A spraying drone stands on four of these, each fixed under an arm's hinge; 2,000 a year. The hinge's flat underside is 24.5 mm below the arm's axis and reaches inward from the joint's face, with vertical M4 bolts 18 and 35 mm inside that face. The ground is 510 mm below the axis, and for stability the contact should lie at least 150 mm outside the face. In a hard landing each takes 186 N upward at the ground and should give a little. A rubber shoe with a 5 mm sole goes over the end. One of the four carries a pump and another a radar, each on two M4 fixings 40 mm apart about half-way down, and cables are clipped on higher up with M4 screws.

A leg that should give is a leaf spring, so I cut it from 5 mm 7075 plate and bend it once. The top lies flat under the hinge on two bolts. A 70° knee then sends the blade down and out, to touch the ground 199 mm outside the joint's face.

The outer bolt hole is the worst section: 186 N x 217 mm = 40 N m, on 33.5 mm of width, gives 289 MPa. The alloy yields at about 500 MPa. Below the knee the moment falls towards the ground, so the blade tapers from 38 to 14 mm, which saves mass and lets it flex along its length.

The knee is rolled to an inside radius of 40 mm. That stretches the outer skin by about 6%, which hard 7075 can still take.

Five 4.5 mm holes down the middle serve clips, pump and radar, so all four legs are the same piece. The edges are broken and the leg is anodised.

The part in CadQuery (millimetres):

```python
"""Leg."""

import math
import cadquery as cq

ARM_Z = 510  # height of the arms' axes
CLEAR_M4 = 4.5
KNUCKLE_L = 42
KNUCKLE_Z = 24.5
KNUCKLE_BOLTS = (-35, -18)
LEG_T, LEG_TOP, LEG_TIP, LEG_R, LEG_ANGLE, LEG_BEND_X, LEG_TOE = 5, 38, 14, 40, 70, -5, 22
LEG_HOLES = (50, 83, 200, 240, 280)  # from the bend: cable clips, pump and radar
FOOT_WALL = 2.5


def on_bend(r, angle):
    """Point (x, z) of the bend at radius r, angle past its top."""
    a = math.radians(angle)
    return (LEG_BEND_X + r * math.sin(a), -KNUCKLE_Z - LEG_T - LEG_R + r * math.cos(a))


LEG_KNEE = on_bend(LEG_R + LEG_T / 2, LEG_ANGLE)
LEG_L = (ARM_Z + LEG_KNEE[1] - LEG_T / 2 - FOOT_WALL) / math.sin(math.radians(LEG_ANGLE))

outer, inner = LEG_R + LEG_T, LEG_R
bend = (
    cq.Workplane("XZ")
    .moveTo(-KNUCKLE_L, -KNUCKLE_Z)
    .lineTo(*on_bend(outer, 0))
    .threePointArc(on_bend(outer, LEG_ANGLE / 2), on_bend(outer, LEG_ANGLE))
    .lineTo(*on_bend(inner, LEG_ANGLE))
    .threePointArc(on_bend(inner, LEG_ANGLE / 2), on_bend(inner, 0))
    .lineTo(-KNUCKLE_L, -KNUCKLE_Z - LEG_T)
    .close()
    .extrude(LEG_TOP / 2, both=True)
)

# On the leg's middle line, at the bend: y up the leg, normal out of its outer face
leg_frame = cq.Plane(
    origin=(LEG_KNEE[0], 0, LEG_KNEE[1]),
    xDir=(0, 1, 0),
    normal=(math.sin(math.radians(LEG_ANGLE)), 0, math.cos(math.radians(LEG_ANGLE))),
)
side = [(LEG_TOP / 2, 0), (LEG_TIP / 2, LEG_TOE - LEG_L), (LEG_TIP / 2, -LEG_L)]
blade = (
    cq.Workplane(leg_frame)
    .polyline([(-y, z) for y, z in side] + side[::-1])
    .close()
    .pushPoints([(0, -s) for s in LEG_HOLES])
    .circle(CLEAR_M4 / 2)
    .extrude(LEG_T / 2, both=True)
)

bolts = (
    cq.Workplane("XY", origin=(0, 0, -KNUCKLE_Z - LEG_T))
    .pushPoints([(x, 0) for x in KNUCKLE_BOLTS])
    .circle(CLEAR_M4 / 2)
    .extrude(LEG_T)
)

result = bend.union(blade).cut(bolts)
```
